One of two side plates of a drone's cargo hook. Datum: the jaw's pivot; x aft, y up, z from the hook's mid-plane. Inner face at z = 7.

- Pivots, 8 mm: (0, 0) and the latch's (43.5, 44).
- 5 mm pins stop both levers: the jaw's at radius 22, from -2 to 75°; the latch's at radius 14, from 0 to 30°.
- Fixed 5 mm spring pins: (-9.8, 62.4) and (57.5, -26).
- Sling of 5 mm rope: enters from below, hangs at x = -20.
- Beam: underside at y = 94, 5.5 mm holes at x = -33 and -7, z = 25.
- Servo outside: 21 mm horn at (74.5, 43); M3 screws at x = 69.5 and 79.5, y = 9 and 57.
- M5 × 0.5 sensor: (30, -5.5).
- Ties to the other plate: M5 at (-32, 44) and (74, -8).

Load 459 N, swinging 30° any way. Ash, rain. 40 a year.

Everything lies in one plane except the fixing to the beam, so this is a laser-cut plate with one fold. A 3 mm sheet of a bendable aluminium grade takes an inside radius of 3 mm.

The flange is 44 mm wide and turns outward under the beam's holes. In a sideways swing 230 N acts 90 mm below the beam, on bolts 50 mm apart, and adds 413 N to the plate's 199 N share of the weight. At a lever of 16.5 mm that is at most 612 × 16.5 / 66 = 153 MPa. A swing fore or aft is worse. The bolts are only 26 mm apart that way, so one of them takes 230 × 90 / 26 / 2 + 100 = 498 N on half the flange's width: 498 × 16.5 / 33 = 249 MPa. Sheet of 5052-H32 is sure of only about 160 MPa before it yields, so the fold alone would be too weak. The beam's designer is therefore asked for two bars of aluminium 6061-T6, 44 × 19 × 5 mm, drilled like the beam. One is clamped under each flange from z = 14 outward by the same bolts, which become M5 × 20. The flange is flat from z = 13 to 33, so the bar seats fully. That cuts the lever to 5.5 mm and the stress to 498 × 5.5 / 33 = 83 MPa. In a slanting swing 163 N pulls each way, sideways on the bars' edges 28 mm apart: 163 × 90 / 26 / 2 + 163 × 90 / 28 / 2 + 100 = 644 N, or 107 MPa, which the sheet still bears. Without the bars the hook must not carry a load. The hook still needs a proof load both ways.

A 20 mm throat, open below with rounded lips, guides the rope in. Two arc slots, 6 mm wide, let the levers' 5 mm pins travel, and their ends are the stops. Pivot and spring-pin holes are reamed in a jig after folding, so that they line up with the other plate's. A 22 mm hole clears the horn.

The model, in build123d:

```python
"""Right cheek. Here z = 0 is the inner face, 7 mm from the hook's mid-plane; x and y count from the jaw's pivot."""

import math
from functools import cache
from build123d import *

CLEAR = {3: 3.4, 4: 4.5, 5: 5.5}  # clearance holes
HOOK_DROP, LOAD_ARM, THROAT = 94, 20, 20
CHEEK_T, CHEEK_GAP, CHEEK_FLANGE, CHEEK_W, HOOK_BOLT = 3, 14, 26, 44, (25, 13)
JAW_HUB = 11
JAW_RANGE = (-2, 75)  # degrees, where the jaw's pin stops
PIVOT_D = 8
ROLLER_X = 42
ROLLER_D = 16
LATCH_R = 36
LATCH_RANGE = 30
LATCH_OFFSET = 1.5  # the latch's pivot lies this far aft of the roller on the jaw's tail
LATCH_PIN_R = 14
CRANK_FROM_LATCH = (31, -1)
HORN_D = 21
PIN_D = 5
PIN_GRIP = 0.03
PIN_R = 22
PIN_SLOT = 6
SPRING_SPAN = 70
SPRING_ANGLES = (117, -90)
CHEEK_BOLTS = [(-32, 44), (74, -8)]
JAW_SENSOR_AT = (30, -5.5)
SERVO, SERVO_X, SERVO_LUG = (40, 20, 38), -10, 8  # the case's middle lies SERVO_X from its shaft
SERVO_SCREWS = [(SERVO_X + s * (SERVO[0] + SERVO_LUG) / 2, y) for s in (-1, 1) for y in (-5, 5)]
Y = Vector(0, 1, 0)
Z = Vector(0, 0, 1)
ON = (Align.CENTER, Align.CENTER, Align.MIN)
sin, cos, tan = (lambda a, f=f: f(math.radians(a)) for f in (math.sin, math.cos, math.tan))


def polar(r, angle):
    return r * cos(angle), r * sin(angle)


def facing(at, way, across=None):
    """A place at this point whose z axis is the given way."""
    return Location(Plane(Vector(at), x_dir=across, z_dir=way))


def rod(at, way, length, d, mode=Mode.ADD):
    with Locations(facing(at, way)):
        Cylinder(d / 2, length, align=ON, mode=mode)


def bore(at, way, length, d):
    rod(at, way, length, d, Mode.SUBTRACT)


def circles(points, d, mode=Mode.SUBTRACT):
    with Locations(*points):
        Circle(d / 2, mode=mode)


def round_off(sketch, points, radius):
    fillet([sketch.vertices().sort_by_distance((*p, 0))[0] for p in points], radius)


JAW_PIN = (PIN_R, 0)
LATCH_AT = (ROLLER_X + LATCH_OFFSET, ROLLER_D / 2 + LATCH_R)
LATCH_PIN, CRANK_AT = (tuple(Vector(LATCH_AT) + Vector(step))[:2] for step in ((LATCH_PIN_R, 0), CRANK_FROM_LATCH))
SPRING_WAYS = [Vector(polar(1, angle)) for angle in SPRING_ANGLES]
ANCHORS = [tuple(Vector(pin) + way * SPRING_SPAN)[:2] for pin, way in zip((JAW_PIN, LATCH_PIN), SPRING_WAYS)]
PIVOTS = [(0, 0), LATCH_AT]
SERVO_HOLES = [(CRANK_AT[0] - y, CRANK_AT[1] + x) for x, y in SERVO_SCREWS]  # the servo stands upright
FOLD_FROM = HOOK_DROP - 2 * CHEEK_T
CHEEK_FLANGE_XS = [-LOAD_ARM + s * HOOK_BOLT[1] for s in (-1, 1)]
CHEEK_REAMED = [(at, PIVOT_D) for at in PIVOTS] + [(at, PIN_D - PIN_GRIP) for at in ANCHORS]


def cheek_flat():
    """Up to the fold, without the drilled holes."""
    front, back = -LOAD_ARM - CHEEK_W / 2, -LOAD_ARM + CHEEK_W / 2
    lip, rear = -JAW_HUB, CRANK_AT[0] + SERVO[1] / 2 + 3
    points = [(front, FOLD_FROM), (front, lip), (16, lip), (53, -35), (63, -35), (rear, -12), (rear, 64), (back, 74), (back, FOLD_FROM)]
    with BuildSketch() as sketch:
        Polygon(*points, align=None)
        with Locations((-LOAD_ARM, 0)):
            SlotOverall(48, THROAT, rotation=90, mode=Mode.SUBTRACT)
        round_off(sketch, points[1:-1], 4)
        round_off(sketch, [(-LOAD_ARM - THROAT / 2, lip)], 7)
        round_off(sketch, [(-LOAD_ARM + THROAT / 2, lip)], 10)
        circles(CHEEK_BOLTS, CLEAR[5])
        circles([CRANK_AT], HORN_D + 1)
        for centre, r, (start, end) in zip(PIVOTS, (PIN_R, LATCH_PIN_R), (JAW_RANGE, (0, LATCH_RANGE))):  # the ends of these slots stop the pins of jaw and latch
            short = math.degrees((PIN_SLOT - PIN_D) / 2 / r)
            with BuildLine(mode=Mode.PRIVATE):
                arc = CenterArc(centre, r, start + short, end - start - 2 * short)
            SlotArc(arc, PIN_SLOT, mode=Mode.SUBTRACT)
    return sketch.sketch


@cache
def make_right_cheek():
    with BuildPart() as part:
        extrude(cheek_flat(), CHEEK_T, dir=Z)
        with BuildSketch(Plane.YZ.offset(-LOAD_ARM)):
            with Locations((FOLD_FROM, 2 * CHEEK_T)):
                Circle(2 * CHEEK_T)
                Circle(CHEEK_T, mode=Mode.SUBTRACT)
                Rectangle(2 * CHEEK_T, 2 * CHEEK_T, align=(Align.MIN, Align.MAX), mode=Mode.INTERSECT)
            with Locations((HOOK_DROP, 2 * CHEEK_T)):
                Rectangle(CHEEK_T, CHEEK_FLANGE - 2 * CHEEK_T, align=(Align.MAX, Align.MIN))
        extrude(amount=CHEEK_W / 2, both=True)
        for at, d in CHEEK_REAMED + [(at, 3) for at in SERVO_HOLES] + [(JAW_SENSOR_AT, 5)]:
            bore(at, Z, CHEEK_T, d)
        for x in CHEEK_FLANGE_XS:  # these bolts also clamp a stiffening bar under the flange
            bore((x, HOOK_DROP, HOOK_BOLT[0] - CHEEK_GAP / 2), -Y, CHEEK_T, CLEAR[5])
    return part.part


result = make_right_cheek()
```
